- Datum: hinge end of the leg x 0, outside face y 0, inside face y 4.5 mm.
- Job: protects the measuring edge of a folding ruler's last leg and carries one side of its hinge.
- Hinge pivot: 1.97 mm shank on the axis (0, 4.5), its head flush with the strip's outer face. The next leg's strip is notched round it to a radius of 2.6 mm, and butts on x 0 when open.
- Seat: the leg's edge, set back 0.8 mm over its whole length.
- Flush 1.6 mm pins at y 2.25; x 5.5, 12, 44, 76, 108 and 140.
- An end cap covers the leg from x 145.05. Inside it, y 0.5 to 4 is free, as far as x 151.75.
- Load: 10 N at the ruler's end pulls 215 N on the hinge axis.
- Pocket wear and sweat; 20,000 a year.

One piece does both jobs: the edge strip simply ends in a hinge eye, so the pull goes straight into the strip and its row of pins. The eye is 4.6 mm across, which leaves 0.3 mm to the neighbour's notch and 1.3 mm of metal round the 2 mm hole. It is small, so it takes a strong metal. Taken as a ring of 1.65 mm mean radius, held where it runs into the strip, it sees a bending moment of about 0.34 × 215 × 1.65 = 121 N mm. The countersink bevels 0.4 mm off the section's inner edge and leaves 0.96 mm², with the centroid at a radius of 1.693 mm and, as the ring is so tightly curved, the neutral axis at 1.613 mm. The stress is highest at the hole's edge: 121 × 0.613 / (0.96 × 0.0803 × 1) = about 960 MPa. Half-hard C260 brass yields at about 360, so at some 81 N, and the notch and the 0.8 mm seat leave no room for a bigger section.

The strip is therefore C17200 beryllium copper, blanked half hard and then aged (temper TH02). It yields at 1,100 MPa or more, so at some 246 N, about 15% above the load. It costs several times as much as brass and looks a little redder. The hinge's other three eyes are as small, and their designers are asked to check them against the same pull.

The strip is 0.8 mm thick, pierced, countersunk and blanked in a press tool, then aged for two hours at about 315 °C, clamped flat, and pickled clean. Ageing shrinks it by about 0.2%, or 0.3 mm over its length, so the tool is made that much longer, after a trial with aged strips. Countersinks of 0.4 mm, half the thickness, take the heads of pivot and pins. Beryllium dust harms the lungs, so the strip is never ground or sanded dry; the solid metal is safe to handle.

At the other end the strip steps down by 0.5 mm top and bottom, at x 144.95, and its 3.5 mm tongue runs under the cap to the end. The cap then keeps it from shifting toward either face, while the pin at x 140 holds it down on the wood.

CAD program (CadQuery, mm):

```python
"""Left end binding."""

import math

import cadquery as cq

INCH = 25.4
LEG = 6 * INCH
THICK = 4.5
SETBACK = 0.3  # the last leg is this much shorter than the next
END_L = LEG - SETBACK / 2
FIT = 0.1  # between the tongue's shoulders and the end cap
CORNER = 0.4  # radius on blanked outlines
STRIP = 0.8  # aged C17200; brass would yield at the eye's root
BARREL = 4.6
KNUCKLE_HOLE = 2
TIP_L = 7.2
TIP_T = 0.5
PIN = 1.6
SINK = 0.4
LEAF_PINS = [5.5, 12]
END_PINS = [LEAF_PINS[1] + 32 * n for n in range(1, 5)]

length = END_L - TIP_T
pins = LEAF_PINS + END_PINS
tongue_l = TIP_L + FIT - TIP_T
rebate = TIP_T
shoulder = length - tongue_l
eye_r = BARREL / 2
eye_mid = eye_r * math.sqrt(0.5)

# The strip, with the eye round the hinge pivot, BARREL across, at one end and the tongue at the other
strip = (
    cq.Workplane("XY")
    .moveTo(0, 0)
    .lineTo(shoulder, 0)
    .lineTo(shoulder, rebate)
    .lineTo(length, rebate)
    .lineTo(length, THICK - rebate)
    .lineTo(shoulder, THICK - rebate)
    .lineTo(shoulder, THICK)
    .lineTo(eye_r, THICK)
    .threePointArc((-eye_mid, THICK + eye_mid), (0, THICK - eye_r))
    .close()
    .extrude(STRIP / 2, both=True)
)

# All corners but those of the tongue's shoulders
strip = (
    strip.edges("|Z")
    .filter(lambda e: abs(e.Center().x - shoulder) > 0.01)
    .fillet(CORNER)
)

result = (
    strip.faces(">Z")
    .workplane(origin=(0, 0, 0))
    .pushPoints([(x, THICK / 2) for x in pins])
    .cskHole(PIN, PIN + 2 * SINK, 90)
    .faces(">Z")
    .workplane(origin=(0, 0, 0))
    .pushPoints([(0, THICK)])
    .cskHole(KNUCKLE_HOLE, KNUCKLE_HOLE + 2 * SINK, 90)
)
```
